In the front corners of a rack console's lid, a spring-loaded steel lock pin of 6 mm diameter slides sideways into the rack's rail. It needs guiding, a seat for its spring and an outward stop. Datum: the lid's centre line, front edge and bezel. The pin's axis is 9 mm back and 6.5 above the bezel. The spring is 8 mm in outside diameter and 25.3 long when fitted. It pushes on a clip 0.7 thick and 9 across, whose outer face must stop 211.5 out. The rail catches the pin 219 out and can push it rearward with 100 N. Inside the lid there is room from 1 to 23.7 back, out to 215.7, and up to 13 above the bezel. The pin moves 4.8 mm each time the drawer is opened. With two per console, 6,000 a year are needed.

Two cheeks do all three jobs: both guide the pin, the inner one seats the spring, and the outer one stops the clip. They stand 26 mm apart, which is the spring's 25.3 plus the clip's 0.7. Each is 3 mm thick, so the piece is 32 mm long.

The rail's push acts 6 mm beyond the outer cheek's middle, so that cheek takes 100 x 35 / 29 = 121 N. Over 6 x 3 mm this is 6.7 MPa, which acetal bears easily, and steel slides well on it. The bores are 6.2 mm.

A rear wall joins the cheeks; the front and top are open for spring and clip. Two bosses behind the wall take thread-forming screws from below the bezel.

It is moulded, with a side core for the bores. Both ends are alike, so one tool serves left and right.

The part in CadQuery (millimetres):

```python
"""Pin support. Two acetal cheeks, in which the pin slides freely under its side load.

The origin lies on the bezel's inner face, under the pin's axis and midway between the cheeks:
198.5 out from the lid's centre line and 9 back from its front edge. x runs along the pin, y to the rear, z up.
"""

import cadquery as cq

HEIGHT = 42.9
SHEET = 1
UNDER = HEIGHT - SHEET  # underside of the lid's cover
LID_Z = 27.9
BED = LID_Z + SHEET  # inner face of the bezel, on which the piece stands
AXIS_Z = (LID_Z + HEIGHT) / 2
PIN_D = 6
PIN_Z = AXIS_Z
SUPPORT_L = 32
SUPPORT_T = 3
SUPPORT_BOSS = (11, 9.5)
SUPPORT_BORE = PIN_D + 0.2
SUPPORT_PARTING = 2
SIDES = (-1, 1)


def both(points):
    return [(s * x, y) for s in SIDES for x, y in points]


def support_body():
    half = SUPPORT_L / 2
    plan = (
        cq.Sketch()
        .push([(0, 1)])
        .rect(SUPPORT_L, 15)
        .reset()
        .push([(0, -1)])
        .rect(2 * (half - SUPPORT_T), 14, mode="s")
        .reset()
        .push(both([SUPPORT_BOSS]))
        .circle(3)
        .reset()
        .clean()
    )
    upper = (
        cq.Workplane("XY")
        .workplane(offset=SUPPORT_PARTING)
        .placeSketch(plan)
        .extrude(UNDER - 0.2 - BED - SUPPORT_PARTING, taper=0.5)
    )
    return cq.Workplane("XY").placeSketch(plan).extrude(SUPPORT_PARTING).union(upper)


def support_bore():
    return (
        cq.Workplane("YZ")
        .workplane(offset=-SUPPORT_L / 2)
        .center(0, PIN_Z - BED)
        .circle(SUPPORT_BORE / 2)
        .extrude(2 * SUPPORT_L)
    )


pilot = cq.Solid.makeCone(1.25, 1.15, 10.5)
pilots = (
    cq.Workplane("XY")
    .pushPoints(both([SUPPORT_BOSS]))
    .eachpoint(lambda loc: pilot.moved(loc))
)

result = support_body().cut(support_bore()).cut(pilots)
```
